- A cabinet's carrying handle folds into a pocket in the roof. This part trims the pocket's edge, covers the raw sheet there, and stops the raised handle.
- Datum: middle of the pocket, on the roof's upper face; y to the rear, in mm.
- Roof: opening 104 x 67.
- Pocket pan: its two side walls, 1.5 thick with inner faces 100 apart, end 0.3 below the datum face.
- Handle, folded: fills x ±49 and y -32 to 32.5; its top lies 2 above the roof, and the trim should be flush with it.
- Handle, raised: arms 14 thick turn about an axis at y 25.5, 5 below the roof. They should stop just past upright.
- Four M4 screws at (±56,±42), heads 7.6 across, clamp trim, roof and pan.
- The 250 N lift presses the pan against the roof from below, not on this part.
- Hands touch it daily. 400 a year.

A flat frame covers the raw edges and serves as the handle's stop, so no separate stop is needed. It is laser-cut from DC01 steel, tumbled because fingers reach past its edges, and powder coated.

Thickness is 2 mm, which brings it flush with the folded handle. It also sets the stop: the upper inner edge lies 7 mm above the pivot and 7.5 mm behind it, and the 14 mm thick arm meets it at 94°.

The window is 100 x 66 mm. It hides the pan's side walls and the roof's cut edge, and leaves the handle 1 mm at each side and at the front, and 0.5 mm at the rear.

Outside it measures 126 x 96 mm. The rim is then 13 to 15 mm wide, which gives the 7.6 mm screw heads a full seat. Four 4.5 mm holes take the M4 screws.

The model, in build123d:

```python
"""Handle bezel."""

from build123d import *

CLEAR = {3: 3.4, 4: 4.5, 5: 5.5}
BEZEL_W, BEZEL_D, BEZEL_T, POCKET_W, POCKET_D = 126, 96, 2, 100, 66
HANDLE_SCREWS = (112, 84)


def corners(across, along, middle=(0, 0)):
    return [(middle[0] + i * across / 2, middle[1] + j * along / 2) for j in (-1, 1) for i in (-1, 1)]


with BuildPart() as bezel:
    with BuildSketch():
        RectangleRounded(BEZEL_W, BEZEL_D, 3)
        RectangleRounded(POCKET_W, POCKET_D, 1, mode=Mode.SUBTRACT)
        with Locations(*corners(*HANDLE_SCREWS)):
            Circle(CLEAR[4] / 2, mode=Mode.SUBTRACT)
    extrude(amount=BEZEL_T)

result = bezel.part
```
